This body hangs a coolant pump from a 3 mm plate with a 92 mm hole and two M6 bolts 128 mm apart, 45° from the outlet; heights are from the plate's top. At -134 mm it meets an 88 mm pump cover (three M3 screws at 38 mm radius, 85°, 180° and 315° from the outlet) that delivers 70 °C coolant at up to 0.5 bar, 30.5 mm from the axis on the outlet's side, for a 3/8 NPT female side port above the plate. It also takes an 11.8 mm shaft whose leakage must fall back, a 26 x 3 mm slinger put in sideways at 14 mm, a 12 x 22 x 7 seal at 30 mm, a 6201 bearing at 38 mm under 83 N, and an 88 mm motor bore at 44 mm with two M5 screws 108 mm apart, square to the outlet; coil ends of up to 38 mm radius reach down to 42 mm; 4,000 a year.

The bearing seat and the pump joint must stay in line over 172 mm, so one casting carries both. Grey iron is stiff and expands much like the steel bearing. Sand casting suits 4,000 a year and allows a cored passage.

- Two legs join the roof to the flange, and leakage falls out between them. The thick leg is 23 mm thick at its middle, round a 14 mm riser.
- The mould parts through both legs, and the discs thicken toward that plane for draft.
- The posts above the flange leave open sides for the slinger.
- The roof hole is 12.5 mm, which leaves 0.35 mm round the shaft.
- A cored room clears the coil ends, and a chamfer opens its mouth to 84 mm. A 3 mm hole drains condensate.
- The port's 24 mm spot face cuts into the flange's top, so that a fitting's hexagon can turn.

The part in FreeCAD (millimetres):

```python
"""Column body."""

import FreeCAD as App
import Part
from FreeCAD import Vector
from math import cos, radians, sin, tan

PLATE_W = 162
BOLT_R = 64
BOLT_ANGLE = 45
BOLT_HOLE = 7
FLANGE_D, FLANGE_RIM, FLANGE_T, SPOT_D, SPIGOT_D = 146, 6.5, 5.5, 14.29, 90
CHAMBER_D, ROOF_Z, ROOF_T = 88, -134, 6
LEG_X, LEG_W, LEG_T, RISER_OD, RISER_D = 30.5, 40, 7, 23, 14
SHAFT_HOLE, ROOF_HOLE, CAST_STOCK = 13, 12.5, 2.5
OUTLET_X, OUTLET_Z, OUTLET_OD = 62, 17, 28
PORT_CORE, PORT_SPOT, PORT_STOCK = 11.5, 24, 1.5  # the spot face runs through the flange's top and clears a fitting's hexagon
PORT_DRILL, PORT_DRILLED, PORT_TAPPED = 14.684, 28, 15  # 3/8-18 NPT to ASME B1.20.1: 37/64 drill, taper tap
MOTOR_D, SHIELD_Z, SEAM_Z, TOP_Z, DRAFT = 97, 27, 44, 139, 1.25
REGISTER_D, REGISTER_Z, REGISTER_PLAY = 88, 48, 0.08
MOUTH_D, MOUTH_CHAMFER = 84, 4  # a chamfer inside the register keeps the cored wall clear of the end turns
LUG_W, LUG_Y, LUG_SCREW_Y = 25, 59, 54
SHIELD_LUG_Z = 35
SHIELD_LUG_T = 8.5
DRAIN_AT, DRAIN_D = (0, -25), 3  # lets condensate out of the motor
SEAL_LEAD_IN = (0.5, 1.2)
LOWER = (12, 32, 10)
SEAL = (12, 22, 7)
LOWER_Z = 38
SEAL_Z = 30
SEAL_MOUTH = 37.5
BOTTOM_Z = -152
COVER_SCREW_R, COVER_SCREW_ANGLES = 38, (85, 180, 315)  # uneven, so that the cover fits one way only
NPT38 = (17.1, 1.411, 12.5, 9.5, 24)
NPT_TAPER = 1 / 16
X, Y, Z = Vector(1, 0, 0), Vector(0, 1, 0), Vector(0, 0, 1)


def polar(r, angle):
    return r * cos(radians(angle)), r * sin(radians(angle))


def outline(*corners):
    """A flat face through (point, corner radius)."""
    bends = []
    for i, (p, radius) in enumerate(corners):
        a = (corners[i - 1][0] - p).normalize()
        b = (corners[(i + 1) % len(corners)][0] - p).normalize()
        half = a.getAngle(b) / 2
        reach = radius / tan(half)
        middle = p + (a + b).normalize() * (radius / sin(half) - radius)
        bends.append((p + a * reach, middle, p + b * reach))
    edges = []
    for i, (start, middle, end) in enumerate(bends):
        edges.append(Part.LineSegment(bends[i - 1][2], start).toShape())
        if corners[i][1]:
            edges.append(Part.Arc(start, middle, end).toShape())
    return Part.Face(Part.Wire(edges))


def turned(*points):
    """A solid of revolution about z through (r, z) or (r, z, corner radius)."""
    section = outline(*[(Vector(p[0], 0, p[1]), p[2] if len(p) == 3 else 0) for p in points])
    return section.revolve(Vector(0, 0, 0), Z, 360)


def ring(bore, outside, z0, z1):
    solid = Part.makeCylinder(outside / 2, z1 - z0, Vector(0, 0, z0))
    if bore:
        solid = solid.cut(Part.makeCylinder(bore / 2, z1 - z0, Vector(0, 0, z0)))
    return solid


def outlet_rod(d, x0, x1):
    """A cylinder along the outlet's axis, its seam at the side."""
    rod = Part.makeCylinder(d / 2, x1 - x0, Vector(x0, 0, OUTLET_Z), X)
    return rod.rotated(Vector(0, 0, OUTLET_Z), X, -90)


def drilled_hole(d, deep):
    """From z = 0 down, ending in a 140 degree point."""
    return turned((0, 0), (d / 2, 0), (d / 2, -deep), (0, -deep - d / 2 * tan(radians(20))))


def lead_in(d, chamfer, z, inward):
    """The chamfer at a bore's mouth z; the bore runs up (inward 1) or down (-1)."""
    return turned((0, z), (d / 2 + chamfer[0], z), (d / 2, z + inward * chamfer[1]), (0, z + inward * chamfer[1]))


def taper_socket(size, deep):
    """An NPT thread from z = 0 down, at its major diameter."""
    return turned((0, 0), (size[0] / 2, 0), ((size[0] - deep * NPT_TAPER) / 2, -deep), (0, -deep))


def drafted_disc(d, z0, z1):
    """A disc that thickens toward the parting plane y = 0."""
    r, rise = d / 2, d / 2 * tan(radians(DRAFT))
    points = [(r + 1, z0), (r + 1, z1), (0, z1 + rise), (-r - 1, z1), (-r - 1, z0), (0, z0 - rise), (r + 1, z0)]
    section = Part.Face(Part.makePolygon([Vector(-d, y, z) for y, z in points]))
    return section.extrude(X * (2 * d)).common(ring(0, d, z0 - d, z1 + d))


def leg(x):
    """A leg's plain blade, from inside the roof to inside the shield"""
    points = ((LEG_T / 2, 0), (2.2, LEG_W / 2), (-2.2, LEG_W / 2), (-LEG_T / 2, 0), (-2.2, -LEG_W / 2), (2.2, -LEG_W / 2))
    section = outline(*[(Vector(x + px, py, ROOF_Z + 1), 1.8) for px, py in points])
    return section.extrude(Z * (SHIELD_Z + 5 - ROOF_Z))


def lug_section(y, inset):
    w, t, radius = LUG_W / 2 + 1 - inset, SHIELD_LUG_T / 2 + 2 - inset, 2.5 - inset
    z = SHIELD_LUG_Z + SHIELD_LUG_T / 2 - 1
    corners = ((w, z - t), (w, z + t), (-w, z + t), (-w, z - t))
    return outline(*[(Vector(px, y, pz), radius) for px, pz in corners]).OuterWire


def column_form():
    """The outside of the column as cast, with its stock; the mould parts through both legs."""
    roof = drafted_disc(CHAMBER_D + 4, ROOF_Z - CAST_STOCK, ROOF_Z + ROOF_T)
    flange = drafted_disc(FLANGE_D, -CAST_STOCK, FLANGE_RIM)
    shield = turned((0, SHIELD_Z - 1), (MOTOR_D / 2, SHIELD_Z + 3, 4), (MOTOR_D / 2, REGISTER_Z + CAST_STOCK), (0, REGISTER_Z + 2 * CAST_STOCK))
    shield.rotate(Vector(0, 0, 0), Z, 120)  # the seam lies between a leg and a lug

    pipe = Part.makeCylinder(RISER_OD / 2, SHIELD_Z + 5 - ROOF_Z, Vector(LEG_X, 0, ROOF_Z + 1))
    thick_leg = leg(LEG_X).fuse(pipe).removeSplitter()
    thick_leg = thick_leg.makeFillet(3, [e for e in thick_leg.Edges if e.Length > 100 and 1 < abs(e.CenterOfMass.y) < RISER_OD / 2])

    form = roof.multiFuse([flange, shield, thick_leg, leg(-LEG_X)]).removeSplitter()
    joints = []  # where the legs meet the roof, the flange and the shield
    for edge in form.Edges:
        box = edge.BoundBox
        for x in (LEG_X, -LEG_X):
            if box.ZLength < 5 and max(abs(box.XMin - x), abs(box.XMax - x)) < RISER_OD / 2 + 1:
                joints.append(edge)
    form = form.makeFillet(2, joints)

    # outlet boss, webbed to the shield
    boss = outlet_rod(OUTLET_OD, LEG_X, OUTLET_X + PORT_STOCK)
    web = Part.makeCylinder(OUTLET_OD / 2 + 1.2, SHIELD_LUG_Z - FLANGE_T, Vector(LEG_X + 1.5, 0, FLANGE_T))
    # lugs for the housing screws
    lugs = [Part.makeLoft([lug_section(0, 0), lug_section(y, LUG_Y * tan(radians(1)))], True, True) for y in (LUG_Y, -LUG_Y)]
    for solid in [boss, web] + lugs:
        form = form.fuse(solid).removeSplitter()
    return form


def shield_room():
    """The cored room for the lower end turns, round the bearing hub"""
    top, wall = SEAM_Z + 8, REGISTER_D / 2 - 4
    return turned((20.2, top), (21, SHIELD_Z + 7, 3), (wall - 0.5, SHIELD_Z + 9, 3), (wall, top))


def riser():
    """The cored passage up the thick leg and out through the boss"""
    top = OUTLET_Z + RISER_D / 2
    passage = Part.makeCylinder(RISER_D / 2, top - ROOF_Z, Vector(0, 0, ROOF_Z))
    passage = passage.makeFillet(5, [e for e in passage.Edges if e.CenterOfMass.z > top - 0.01])
    passage.rotate(Vector(0, 0, 0), Z, 180)
    passage.translate(Vector(LEG_X, 0, 0))
    return passage.fuse(outlet_rod(PORT_CORE, LEG_X, OUTLET_X))


COVER_SCREWS = [polar(COVER_SCREW_R, angle) for angle in COVER_SCREW_ANGLES]

body = column_form()
cuts = []
for d, z0, z1 in ((0, BOTTOM_Z, ROOF_Z), (CHAMBER_D, ROOF_Z, -10), (SPIGOT_D, -10, 0), (REGISTER_D - REGISTER_PLAY, SEAM_Z, TOP_Z), (0, REGISTER_Z, TOP_Z)):
    cuts.append(ring(d, PLATE_W, z0, z1))
cuts.append(shield_room())
foot = MOUTH_D / 2 - MOUTH_CHAMFER
cuts.append(turned((foot, REGISTER_Z - MOUTH_CHAMFER), (MOUTH_D / 2, REGISTER_Z), (foot, REGISTER_Z)))
cuts.append(riser())
for d, z in ((ROOF_HOLE, ROOF_Z), (SHAFT_HOLE, ROOF_Z / 2), (SEAL[1], SEAL_Z), (LOWER[1] - 5, SEAL_MOUTH), (LOWER[1], LOWER_Z)):
    cuts.append(ring(0, d, z, TOP_Z))
cuts.append(lead_in(SEAL[1], SEAL_LEAD_IN, SEAL_MOUTH, -1))
cuts.append(ring(0, DRAIN_D, OUTLET_Z, SEAM_Z).translated(Vector(*DRAIN_AT)))

port = App.Placement(Vector(OUTLET_X, 0, OUTLET_Z), App.Rotation(Y, 90)).toMatrix()  # 3/8 NPT port
for tool in (ring(0, PORT_SPOT, 0, FLANGE_D / 2), drilled_hole(PORT_DRILL, PORT_DRILLED), taper_socket(NPT38, PORT_TAPPED)):
    cuts.append(tool.transformed(port))

for angle in (BOLT_ANGLE, BOLT_ANGLE + 180):
    at = Vector(*polar(BOLT_R, angle))
    cuts.append(ring(0, BOLT_HOLE, 0, FLANGE_T).translated(at))
    cuts.append(ring(0, SPOT_D, FLANGE_T, OUTLET_Z).translated(at))
for x, y in COVER_SCREWS:  # M3
    cuts.append(ring(0, 3, ROOF_Z, ROOF_Z + ROOF_T + 2).translated(Vector(x, y, 0)))
for angle in (90, 270):
    cuts.append(ring(0, 5.5, SHIELD_LUG_Z, SEAM_Z).translated(Vector(*polar(LUG_SCREW_Y, angle))))
    # seats for the screw heads
    seat = Part.makeBox(20, 2 * LUG_W, 6, Vector(LUG_SCREW_Y - 7, -LUG_W, SHIELD_LUG_Z - 6))
    cuts.append(seat.rotated(Vector(0, 0, 0), Z, angle))

for tool in cuts:
    body = body.cut(tool)

result = body.removeSplitter()
Part.show(result)
```
